People should see at a glance which end of a delivery robot is the front, from ahead and from the side. A dark, glossy band across the front end does this. Two camera lenses and two headlamps look out through it.

Datum: the middle of the front face, at the height of the lenses.

- Front face: flat to ±120 mm, then upright corners of 60 mm outside radius. The band stays off the flat sides.
- Lenses: 16 mm across, at ±41 mm, their fronts 0.5 mm behind the face. Nothing may tint or distort their view.
- Headlamps: 16 mm threaded barrels at ±71 mm, with 19 mm heads that clamp the band to the face.
- A hinge begins 69 mm above the datum, a sensor's head 60 mm below.
- Sun, rain and wiping.
- One per robot, 50 robots a year.

Smoked acrylic is dark and glossy right through, stands sunlight, and bends when hot. A 3 mm sheet is laser-cut flat, with its holes, and then bent over a form of the body's own shape. The 60 mm inside radius is twenty times the thickness, an easy bend. No mould is needed for 50 a year.

The band is 90 mm high, so it clears the hinge above and the sensor below. It covers the flat front and 80° of each corner, which makes it visible from the side and ends it before the flat panels. Its four outer corners have a 22 mm radius.

A smoked sheet in front of a camera would cost light and sharpness, so each lens has an open hole of 20 mm. From a lens centre 3.5 mm behind the outer face, that leaves about 70° free to each side. The headlamp holes are 16.3 mm, close round the barrels, so that the 19 mm heads still have a rim to clamp.

The part in build123d (millimetres):

```python
"""Visor. Wraps round both front corners; x = 0 is the shell's face."""

import math
from build123d import *

BODY_W = 360
CORNER_R = 60
LENS_Y = 41
VISOR_H = 90
VISOR_R = 22
VISOR_WRAP = 80
VISOR_T = 3
LAMP_Y = 71
LAMP_HOLE = 16.3
VISOR_LENS_HOLE = 20
BOTH = (-1, 1)


def polar(r, angle):
    return r * math.cos(math.radians(angle)), r * math.sin(math.radians(angle))


def front_holes(lens):
    """For both headlamps and both lenses."""
    with BuildSketch(mode=Mode.PRIVATE) as holes:
        for y, d in ((LAMP_Y, LAMP_HOLE), (LENS_Y, lens)):
            with Locations(*[(s * y, 0) for s in BOTH]):
                Circle(d / 2)
    return holes.sketch


straight = BODY_W / 2 - CORNER_R
with BuildPart() as visor:
    with BuildSketch(Plane.XZ.offset(-straight)) as section:
        Rectangle(VISOR_T, VISOR_H, align=(Align.MIN, Align.CENTER))
    extrude(amount=straight)
    revolve(section.sketch, Axis((-CORNER_R, straight, 0), (0, 0, 1)), VISOR_WRAP)
    with BuildSketch(Plane((-CORNER_R, straight, 0), x_dir=(*polar(1, VISOR_WRAP + 90), 0), z_dir=(*polar(1, VISOR_WRAP), 0))):  # its round corners
        Rectangle(2 * VISOR_R, VISOR_H)
        RectangleRounded(4 * VISOR_R, VISOR_H, VISOR_R, align=(Align.MAX, Align.CENTER), mode=Mode.SUBTRACT)
    extrude(amount=2 * CORNER_R, mode=Mode.SUBTRACT)
    mirror(about=Plane.XZ)
    with BuildSketch(Plane.YZ):
        add(front_holes(VISOR_LENS_HOLE))
    extrude(amount=VISOR_T, mode=Mode.SUBTRACT)

result = visor.part
```
